- Plate from which the steered drive wheel of a driverless stacker hangs.
- Datum: steering axis, and the plane where the slewing bearing's top seats (z 0); y forward.
- Slewing bearing below: outer ring Ø292, to be centred, held by eight M10 screws from above on Ø270. Its inner ring (Ø216) turns, with screw heads inside Ø204 that rise to z +8.
- Steering servo above: axis at (−125.2, −125.2), flange face at z +25.4, pilot Ø70, four M8 on Ø104. Its pinion meshes with a gear on the bearing, so the 177 mm centre distance must hold.
- Position switch on top: two M5, 54 apart, centred 204 from the axis at 45°.
- Support: two upright cheeks, x ±170 to ±221, y −220 to +220; a cross wall between them at y +169 to +220; a bulkhead at y +220. They are cut to suit and welded.
- Load: 16 kN upward, plus 4.5 kN traction at the floor, 370 below the seat.
- 300 a year.

The bearing needs a flat seat, and the gear needs its centre distance. Welding would spoil both, so the deck is cut from 31.75 mm S355 plate, welded into the drive bay, and only then are the bearing's seat and the servo pilot milled.

The bearing's seat is a recess from below, Ø292.05 and 6.35 mm deep, which centres the outer ring and leaves 25.4 mm of plate above it. Half the wheel load is 8 kN. With the wheel turned across, the traction's moment, 4.5 kN × 370 mm = 1.67 kN m, adds 6.2 kN at one side of the Ø270 screw circle. These 14.2 kN, acting 35 mm inside a cheek, bend a 300 mm wide strip with only about 15 MPa. With the wheel straight they can come at the rear, where no wall stands under the plate. There the strip behind the opening, 115 mm wide, spans 340 mm between the cheeks. Even freely supported, with all 14.2 kN at its middle, it bears about 98 MPa, under a third of the steel's yield. The thickness is there for stiffness.

A Ø226 opening clears the turning inner ring by 5 mm all round and lets its screw heads pass. The Ø70 servo pilot is finished with the bearing's seat, which fixes the 177 mm.

The plate reaches 6 mm beyond the cheeks and 8 mm beyond their rear ends, as a ledge for fillet welds. Four Ø11 holes near the corners hold the loose plate on the mill while its outline is cut. They lie over the cheeks, and plug welds close their mouths before the seat is milled. The holes are too narrow and deep to be welded to the cheeks at the bottom; the fillet welds hold the deck.

The model, in build123d:

```python
"""Drive deck.

Origin: the floor under the middle of the truck's rear face. The steering axis stands at y 260, and the bearing's seat (the brief's z 0) at z 370.
"""

import math
from build123d import *

UP, DOWN, RIGHT, LEFT, FORE, AFT = (0, 0, 1), (0, 0, -1), (1, 0, 0), (-1, 0, 0), (0, 1, 0), (0, -1, 0)
SIDES = (1, -1)  # copy 1 of a pair is the right one
UNDER_FACE = (Align.CENTER, Align.CENTER, Align.MAX)
T6 = 6.35
T13 = 12.7
T19 = 19.05
T25 = 25.4
T32 = 31.75
T51 = 50.8
T102 = 101.6
LEAD_IN = 0.7
CLEAR = {3: 3.4, 4: 4.5, 5: 5.5, 6: 6.6, 8: 9, 10: 11, 12: 13.5, 16: 17.5}


def polar(radius, angle, z=0, centre=(0, 0)):
    return centre[0] + radius * math.cos(math.radians(angle)), centre[1] + radius * math.sin(math.radians(angle)), z


def bolt_circle(d, count, z, start=0, centre=(0, 0)):
    return [polar(d / 2, start + 360 * k / count, z, centre) for k in range(count)]


def at(point, direction=UP):
    """A place whose z axis points that way, with its y axis upright if it can be."""
    across = Vector(UP).cross(Vector(direction))
    return Plane(point, across if across.length > 1e-6 else RIGHT, direction).location


def spot(place, point):
    return tuple((place * Pos(*point)).position)


MAST_OUT = 885
FORK_LOW = 40
FORK_Z = FORK_LOW + 2 * MAST_OUT
CARRIAGE = Pos(Z=FORK_Z)
BULKHEAD_Y = 480
FRONT_Y = 830
FRONT_IN = FRONT_Y - T19
BEARING_SPAN = 85  # over a load wheel's two bearings
SPACER_L = (T102 - BEARING_SPAN) / 2
BEARING_W = 25.4
STEER_Y = 260
STEER = Pos(Y=STEER_Y)
BAY_X = 170
BAY_Y = 40
DECK_Z = 370
DECK_TOP = DECK_Z + T25
BAY_TOP = DECK_TOP - T32
DECK_PLUGS = bolt_circle(520, 4, DECK_TOP, 45, (0, STEER_Y))  # hold the deck on the mill, then take plug welds
MODULE = 3
GEAR_TEETH = 100
PINION_TEETH = 18
SLEW_D = 292
SLEW_RACE = 216
SLEW_SEAT = SLEW_D + 0.05  # H8
SERVO_ANGLE, SERVO_PILOT = 225, 70
SERVO_AT = polar(MODULE * (GEAR_TEETH + PINION_TEETH) / 2, SERVO_ANGLE, DECK_TOP, (0, STEER_Y))
SLEW_SCREWS = bolt_circle(270, 8, DECK_TOP, 22.5)
SERVO_SCREWS = bolt_circle(104, 4, DECK_TOP + 10, 0, SERVO_AT)
STOP_R = 165
MID_TIE_Z = 1000
MID_TIE_TOP = MID_TIE_Z + T25
MANIFOLD_Y = 958
CHAIN_X = 178
SHEAVE_Y = 1033
SHEAVE_GAP = BEARING_W + 2 * SPACER_L
SHEAVE_IN = CHAIN_X - SHEAVE_GAP / 2 - T19
PULLEY_W = 50
HOSE_R = 78
DRAW_WIRE = (-110, 1010)
PULLEY_X = SHEAVE_IN - 0.5 - PULLEY_W / 2
BACK_PLATE_Y = 1160
FRAME_Y = 1350
CAMERA_AXIS_Z = 220
PANEL_Y = BULKHEAD_Y - T6
EAR_T = 6.5
EAR_L = 14
POWER_DEPTH = 55
PLUS_Z = 880
MINUS_Z = 845


def on_panel(x, z):
    return at((x, PANEL_Y, z), AFT)


UNITS = {
    "Motor controller": ((145, 160, POWER_DEPTH), [on_panel(15, PLUS_Z - 60), on_panel(-140, PLUS_Z - 60)],
                         {"t+": (-45, 60), "t-": (45, MINUS_Z - PLUS_Z + 60), "tU": (-45, -55), "tV": (-15, -55), "tW": (15, -55), "bus": (52, -12), "on": (-60, -12), "sense": (52, -52), "key": ((45, -80, 30), AFT)}),
    "Contactor": ((64, 56, POWER_DEPTH), [on_panel(135, PLUS_Z), at((-290, FRONT_IN, 550), AFT)], {"t1": (-17, 0), "t2": (17, 0), "coil": ((18, 28, 36), FORE)}),
    "Main fuse": ((100, 40, POWER_DEPTH), [on_panel(230, PLUS_Z)], {"t1": (-35, 0), "t2": (35, 0)}),
    "Steering drive": ((80, 90, 45), [on_panel(-170, 655)], {"supply": (-20, 25), "bus": (20, 25), "motor": (-18, -20), "encoder": (20, -20), "end": ((40, -20, 25), RIGHT)}),
    "Converter": ((80, 110, 45), [on_panel(160, 620)], {"in": (-18, 30), "out": (18, -30)}),
    "Sensor fuses": ((50, 56, 45), [on_panel(70, 570)], {"supply": (0, 0)}),
    "Computer": ((170, 80, 60), [on_panel(300, 505)], {"supply": (-55, 0), "on": (-18, 0), "bus": (18, 0), "net": (55, 0)}),
    "Safety controller": ((180, 90, 55), [on_panel(300, 635)],
                          {k: (-72 + 36 * (n % 5), 22 - 44 * (n // 5)) for n, k in enumerate(("motion", "drives", "stops", "pendant", "front", "supply", "bus", "steer", "scanner", "edges"))}),
    "Steering switch": ((40, 40, 32), [STEER * Rot(Z=SERVO_ANGLE + 180) * Pos(STOP_R + 39, 0, DECK_TOP)], {"out": (0, 0)}),  # sees the stop arm while the wheel points straight
    "Network switch": ((120, 76, 45), [on_panel(330, 785)], {k: (-45 + 30 * (n % 4), 19 - 38 * (n // 4)) for n, k in enumerate((*"1234", "supply", *"567"))}),
    "Valve block": ((340, 110, 66), [at((0, FRONT_IN, 690), AFT)],
                    {"P": ((-170, 30, 36), LEFT), "T": ((-170, -10, 36), LEFT), "bus": ((170, 0, 36), RIGHT), "supply": ((170, -32, 36), RIGHT),
                     "lift": ((-125, 55, 45), FORE), "A": ((75, 55, 45), FORE), "B": ((105, 55, 45), FORE), "drain1": ((40, 55, 45), FORE), "drain2": ((-157, 55, 45), FORE),
                     **{f"{k}{n + 1}": ((s * x, -55, 36), AFT) for n, s in enumerate(SIDES) for k, x in (("push", 80), ("pull", 120))}}),
    "Lift manifold": ((40, 70, 40), [Pos(0, MANIFOLD_Y, MID_TIE_TOP) * Rot(Z=90)], {}),
    "Mast junction": ((44, 96, 50), [Pos(PULLEY_X, SHEAVE_Y - HOSE_R + 12, MID_TIE_TOP) * Rot(Z=90)], {k: ((-22, v, 28), LEFT) for k, v in (("A", 36), ("B", 12), ("line", -14), ("video", -36))}),
    "Height encoder": ((80, 80, 100), [Pos(DRAW_WIRE[0], 982, MID_TIE_TOP) * Rot(Z=90)], {"bus": ((-40, 15, 25), LEFT), "on": ((-40, -15, 25), LEFT)}),
    "Inclinometer": ((50, 50, 32), [Pos(-215, 975, MID_TIE_TOP) * Rot(Z=90)], {"bus": ((-25, 12, 18), LEFT), "on": ((-25, -12, 18), LEFT)}),
    "Carriage junction": ((56, 70, 62), [CARRIAGE * at((PULLEY_X + 6, BACK_PLATE_Y, 225), AFT)], {"A": ((-17, 35, 20), FORE), "B": ((17, 35, 20), FORE), "on": ((-28, 10, 45), LEFT),
                          "axis": ((-15, -35, 45), AFT), "camera": ((15, -35, 45), AFT), "shift": ((-15, -35, 17), AFT), "load": ((15, -35, 17), AFT)}),
    "Load switch": ((34, 48, 30), [CARRIAGE * at((0, BACK_PLATE_Y + T13, 80), FORE) * Rot(Z=90)], {"out": ((17, 0, 18), RIGHT)}),  # looks between the forks at the pallet's deck
    "Fork junction": ((32, 150, 28), [CARRIAGE * at((0, FRAME_Y, 529), AFT) * Rot(Z=90)], {k: ((16, v, 14), RIGHT) for k, v in (("bus", -60), ("fork1", -20), ("fork2", 20), ("end", 60))}),
    "Camera axis": ((362, 84, 46), [CARRIAGE * at((0, BACK_PLATE_Y, CAMERA_AXIS_Z), AFT) * Rot(Z=90)], {"bus": ((-160, -42, 28), AFT)}),
}


def unit_screws(name):
    (_, h, _), places, _ = UNITS[name]
    return [place * Pos(0, s * (h + EAR_L) / 2, EAR_T) for place in places for s in SIDES]


def outline(corners):
    """A closed outline through (u, v) or (u, v, corner radius)."""
    turn = sum(a[0] * b[1] - b[0] * a[1] for a, b in zip(corners, corners[1:] + corners[:1]))
    with BuildSketch() as sketch:
        Polygon(*[c[:2] for c in corners][::1 if turn > 0 else -1], align=None)
        for u, v, radius in [c for c in corners if len(c) == 3]:
            fillet(sketch.vertices().sort_by_distance((u, v))[0], radius)
    return sketch.sketch


def both(half):
    return half + [(-c[0], *c[1:]) for c in reversed(half)]


def along_z(corners, z, length, mode=Mode.ADD):
    extrude(Plane.XY.offset(z) * outline(corners), length, dir=UP, mode=mode)


def holes(points, way, d, depth, below=0):
    """Holes in a face that looks that way and lies so far below the points."""
    with Locations([at(p.position if isinstance(p, Location) else p, way) * Pos(Z=-below) for p in points]):
        Cylinder(d / 2, depth, align=UNDER_FACE, mode=Mode.SUBTRACT)


seat = True

with BuildPart() as deck:
    along_z(both([(BAY_X + T51 + 6, BAY_Y - 8, 15), (BAY_X + T51 + 6, BULKHEAD_Y)]), BAY_TOP, T32)
    holes([(0, STEER_Y, DECK_TOP)], UP, SLEW_RACE + 10, T32)
    holes([SERVO_AT], UP, SERVO_PILOT, T32)
    chamfer(deck.edges().filter_by(GeomType.CIRCLE).sort_by(lambda e: (e.arc_center - SERVO_AT).length)[0], LEAD_IN)
    holes([spot(STEER, p) for p in SLEW_SCREWS] + DECK_PLUGS, UP, CLEAR[10], T32)
    holes(SERVO_SCREWS, UP, 8, T32, 10)
    holes(unit_screws("Steering switch"), UP, 5, 12, EAR_T)
    if seat:
        holes([(0, STEER_Y, BAY_TOP)], DOWN, SLEW_SEAT, DECK_Z - BAY_TOP)  # centres the slewing bearing

result = deck.part
```
